At the tip of a robot wrist a lip seal, 85 × 100 × 9 mm, needs a carrier round the turning tool flange. The carrier sits on the fixed steel nose of a gear case, 92 mm in diameter and 10 mm long. Measured from the nose's front edge, twelve M4 screw heads on a 102 mm circle reach forward to 6 mm behind it. The flange is 85 mm in diameter where the seal runs, and widens to 96 mm at 10.6 mm in front. Nothing may stand outside 120 mm. The wrist sees coolant spray and warms to 70 °C, and the carrier must stay put without screws. It also gives the fixed mark for a 3 mm blade that sets the flange's zero, and for that its slot must stand in line with a 3 mm notch on top of the wrist body, behind the ring. 400 a year.

The ring has to hold on steel at 70 °C and keep a seal concentric with the flange. I turn it from thick 6061 tube.

Aluminium grows more than steel: 92 × 11e-6 × 50 = 0.05 mm between 20 and 70 °C. The bore is therefore 0.09 mm under the nose, which leaves about 0.04 mm of grip when hot. It reaches 5 mm over the nose, so the back face stays 1 mm clear of the screw heads. Less a 0.5 mm chamfer at each end, it grips over 4 mm.

In front the bore opens to 100 mm, 10 mm deep, for the 9 mm seal. The front face ends 0.6 mm short of the flange's wide part. At 118 mm outside, the wall round the seal is 9 mm thick. That leaves room for a slot 3 mm wide and 1.5 mm deep in the front face, which starts 2.5 mm outside the seal seat and runs out through the rim for the blade. Nothing on the round nose sets the ring's angle, so it goes on with this slot held in line with the wrist body's notch.

The model, in FreeCAD:

```python
"""End ring. z runs forward along the flange's axis from the wrist's centre; the nose's front edge is at z = 108."""

import math
import FreeCAD as App
import Part
from FreeCAD import Vector

LEAD_IN = 0.5
NOTCH = 3  # at its zero, a blade 3 thick drops into the notches on both sides of a joint

NOSE = 92
J6_FACE = 109
FLANGE_SEAL = 100
BODY = 59
SHRINK = 0.09  # the end ring stays tight on its steel seat at 70 deg C
START, END = 103, 118


def zero_notch(floor, start, end, over=6):
    """A slot along y from start to end, with its inner corners rounded."""
    w = NOTCH / 2
    r = w - 0.01
    y0, y1 = start - w, end + w
    k = r * (1 - math.sqrt(0.5))
    edges = [
        Part.LineSegment(Vector(-w + r, y0, floor), Vector(w - r, y0, floor)),
        Part.Arc(Vector(w - r, y0, floor), Vector(w - k, y0 + k, floor), Vector(w, y0 + r, floor)),
        Part.LineSegment(Vector(w, y0 + r, floor), Vector(w, y1, floor)),
        Part.LineSegment(Vector(w, y1, floor), Vector(-w, y1, floor)),
        Part.LineSegment(Vector(-w, y1, floor), Vector(-w, y0 + r, floor)),
        Part.Arc(Vector(-w, y0 + r, floor), Vector(-w + k, y0 + k, floor), Vector(-w + r, y0, floor)),
    ]
    wire = Part.Wire([e.toShape() for e in edges])
    return Part.Face(wire).extrude(Vector(0, 0, over))


# A stepped round piece about z, with its edges chamfered
seat = (NOSE - SHRINK) / 2
bore = FLANGE_SEAL / 2
step = J6_FACE - 1
profile = [
    (BODY - LEAD_IN, START),
    (BODY, START + LEAD_IN),
    (BODY, END - LEAD_IN),
    (BODY - LEAD_IN, END),
    (bore + LEAD_IN, END),
    (bore, END - LEAD_IN),
    (bore, step),
    (seat + LEAD_IN, step),
    (seat, step - LEAD_IN),
    (seat, START + LEAD_IN),
    (seat + LEAD_IN, START),
]
points = [Vector(x, 0, z) for x, z in profile]
ring = Part.Face(Part.makePolygon(points + points[:1])).revolve(Vector(0, 0, 0), Vector(0, 0, 1), 360)

result = ring.cut(zero_notch(END - 1.5, FLANGE_SEAL / 2 + 4, BODY + 2))
Part.show(result)
```
